- Location: inside the grease-filled gearbox at a helicopter's tail, on a 6 mm shaft that turns at 7,750 rpm.
- Job: keeps a bevel gear from creeping along the shaft toward its mate.
- Datum: the point where the two gear axes cross. The gear's inner face stands 6.05 mm to one side of it. The inner ring of the far bearing, 6 × 13 × 5, stands 16.5 mm to the other.
- That inner ring is 8.2 mm across at its face. The bearing's seal must not be touched.
- The mating gear's teeth come within 5 mm of the shaft's axis.
- Load: light. In service the teeth push the gear the other way.
- 30 a year.

Between gear and bearing there are 22.55 mm. A sleeve of 22.5 mm fills them and leaves 0.05 mm, so it can't preload the bearing.

The outside diameter has two limits. The mating teeth allow 10 mm, and the bearing's inner ring 8.2 mm. At 8 mm the sleeve bears on the ring alone and passes the teeth with 1 mm to spare. A 6.1 mm bore slides over the shaft and leaves a wall of 0.95 mm, enough for a light push.

It is turned from 6061-T6 bar and left bare, as it runs in grease. The edges carry a 0.2 mm chamfer at most, so that the narrow end faces stay whole.

CAD program (build123d, mm):

```python
"""Tail spacer. Between the mitre gear's toe and the far bearing."""

import math
from build123d import *

MITRE_BACK = 16.5


def outline(corners, radius=0):
    """A face through corners (x, y) or (x, y, radius)."""
    points, bends = [Vector(c[0], c[1]) for c in corners], []
    for k, b in enumerate(points):
        r = corners[k][2] if len(corners[k]) > 2 else radius
        u, v = (points[k - 1] - b).normalized(), (points[(k + 1) % len(points)] - b).normalized()
        half = math.radians(u.get_angle(v)) / 2
        bends.append((b + u * (r / math.tan(half)), b + (u + v).normalized() * (r / math.sin(half) - r), b + v * (r / math.tan(half))) if r else (b,))
    edges = []
    for bend, following in zip(bends, bends[1:] + bends[:1]):
        if len(bend) > 1:
            edges.append(Edge.make_three_point_arc(*bend))
        if (bend[-1] - following[0]).length > 1e-6:
            edges.append(Edge.make_line(bend[-1], following[0]))
    return Face(Wire(edges))


def turn(profile, edge=0.3, place=Location(), mode=Mode.ADD):
    """Revolves a profile of (diameter, z) or (diameter, z, radius) about z; square outer edges get a chamfer."""
    points = [Vector(p[0] / 2, p[1]) for p in profile]
    hand = math.copysign(1, sum(a.cross(b).Z for a, b in zip(points, points[1:] + points[:1])))
    corners = []
    for k, b in enumerate(points):
        u, v = points[k - 1] - b, points[(k + 1) % len(points)] - b
        if edge and b.X and len(profile[k]) == 2 and abs(u.dot(v)) < 1e-6 and v.cross(u).Z * hand > 0 and min(u.length, v.length) > 2.9 * edge:
            corners += [tuple(b + w.normalized() * edge)[:2] for w in (u, v)]
        else:
            corners.append((b.X, b.Y, *profile[k][2:]))
    add(place * Solid.revolve(Plane.XZ * outline(corners), 360, Axis.Z), mode=mode)


def tube(outer, inner, z0, z1, edge=0):
    turn([(inner, z0), (outer, z0), (outer, z1), (inner, z1)], edge)


with BuildPart() as part:
    tube(8, 6.1, -6, MITRE_BACK, 0.2)

result = part.part
```
